The magnet on our hydraulic pilot valve has a steel yoke round its coil and a steel core tube through the middle. At each end of the coil a washer must lead the flux from one to the other. One design serves both ends, so we need 6,000 a year.

Everything is concentric with the tube, which is 23 mm outside. The coil has to slide off the tube for replacement. The yoke is an open, springy shell with a 38.4 mm bore, and it should grip the washer's rim. Between the bobbin's end and the yoke's edge there is 3 mm of length. A rib on the bobbin, 1.8 mm wide, is there to keep the washer from turning. It stands in the middle of the yoke's opening, which spans 45°.

The flux alternates at 50 or 60 Hz and peaks at 0.32 mWb. It drives up to 0.08 V round any closed metal loop that encircles the tube. The assembly is later cast in resin.

A plain steel ring here would be a shorted turn: 0.08 V round a path of such low resistance drives a large current, which heats the coil and weakens the magnet. A slit 2 mm wide, from bore to rim, breaks that path. It lies in the yoke's opening, so the yoke does not bridge it. It also fits over the bobbin's rib with 0.1 mm on each side.

Smaller eddy currents remain within the steel, so the washer is a stack of 0.5 mm M400-50A laminations. They are stamped and interlocked in the die, which suits 6,000 a year.

The flux is densest at the bore. With 3 mm of thickness it has (π × 23.3 − 2) × 3 = 214 mm², and 0.32 mWb gives 1.5 T. At 2 mm it would be over 2.2 T, and the steel would saturate.

The 23.3 mm bore leaves 0.15 mm round the tube, enough to slide and little for the flux to cross. The rim is 38.45 mm, a touch larger than the yoke, which springs over it.

The model, in build123d:

```python
"""Flux washer. A stack of laminations; the yoke springs over its rim."""

from build123d import *

TUBE_D = 23
SLIP = 0.05
COIL_BORE = TUBE_D + 0.3
YOKE_D = 42.4
YOKE_WALL = 2
FLUX_T = 3
FLUX_SLIT = 2
YOKE_BORE = YOKE_D - 2 * YOKE_WALL


def block(x, y, z, mode=Mode.ADD):
    """A box between two values on each axis."""
    with Locations((sum(x) / 2, sum(y) / 2, sum(z) / 2)):
        Box(abs(x[1] - x[0]), abs(y[1] - y[0]), abs(z[1] - z[0]), mode=mode)


def turned(*outline):
    """A solid of revolution about z, from (diameter, z) corners."""
    with BuildPart() as piece:
        with BuildSketch(Plane.XZ):
            Polygon(*[(d / 2, z) for d, z in outline], align=None)
        revolve(axis=Axis.Z)
    return piece.part


def ring(inner, outer, start, end):
    return turned((inner, start), (outer, start), (outer, end), (inner, end))


with BuildPart() as washer:
    add(ring(COIL_BORE, YOKE_BORE + SLIP, 0, FLUX_T))
    block((-FLUX_SLIT / 2, FLUX_SLIT / 2), (0, YOKE_D), (0, FLUX_T), Mode.SUBTRACT)

result = washer.part
```
